Label web, 15 to 31 mm wide, turns round this free-running roller on its way through a feeder. The roller runs on a fixed 8 mm axle with two ball bearings, 8 x 12 x 3.5 mm, whose outer faces lie 2.5 and 53.5 mm from the feeder's mounting plate. Two collars with an 18 mm bore slide along it to guide the web's edges and are fixed by M3 set screws. The web's pull is up to 5 N in each strand, and it has to start the roller without jerking at every label. With three in each machine, 900 are needed a year.

The load is at most 10 N, so low inertia and true running decide the shape. The roller is a turned sleeve of 6061, 51 mm long.

The outside is 17.95 mm, which lets the 18 mm collars slide without rocking much. Each end has a seat 3.5 mm deep, so the bearings finish flush with the ends and stand as far apart as the axle allows. The seats are 11.99 mm for a light press fit.

Between them the bore is 10.5 mm. That leaves a 0.75 mm shoulder for each bearing's outer ring and keeps clear of the inner ring. It also stands 1.25 mm off the axle all round. The wall is 3 mm at the seats and 3.7 mm between them. Small chamfers at both ends let collars and bearings start straight.

The part in CadQuery (millimetres):

```python
"""Guide roller. A sleeve with a bearing seat in each end."""

import cadquery as cq

GUIDE_D = 18
GUIDE_BORE = 10.5
GUIDE_Z = (2.5, 53.5)
GUIDE_BEARING = (8, 12, 3.5)
PLAY = 0.05
TIGHT = 0.01

r, (z0, z1), seat, w = (GUIDE_D - PLAY) / 2, GUIDE_Z, (GUIDE_BEARING[1] - TIGHT) / 2, GUIDE_BEARING[2]

roller = (
    cq.Workplane("XY", origin=(0, 0, z0))
    .circle(r)
    .extrude(z1 - z0)
    .faces("<Z or >Z")
    .chamfer(0.3)
    .cut(cq.Workplane("XY", origin=(0, 0, z0)).circle(GUIDE_BORE / 2).extrude(z1 - z0))
)

# A bearing seat with a chamfered mouth, (radius, z) from the end of the roller
bearing_seat = (
    cq.Workplane("XZ")
    .polyline([(0, 0), (seat + 0.3, 0), (seat, 0.3), (seat, w), (0, w)])
    .close()
    .revolve(360, (0, 0), (0, 1))
)

roller = roller.cut(bearing_seat.translate((0, 0, z0))).cut(
    bearing_seat.mirror("XY").translate((0, 0, z1))
)

result = roller
```
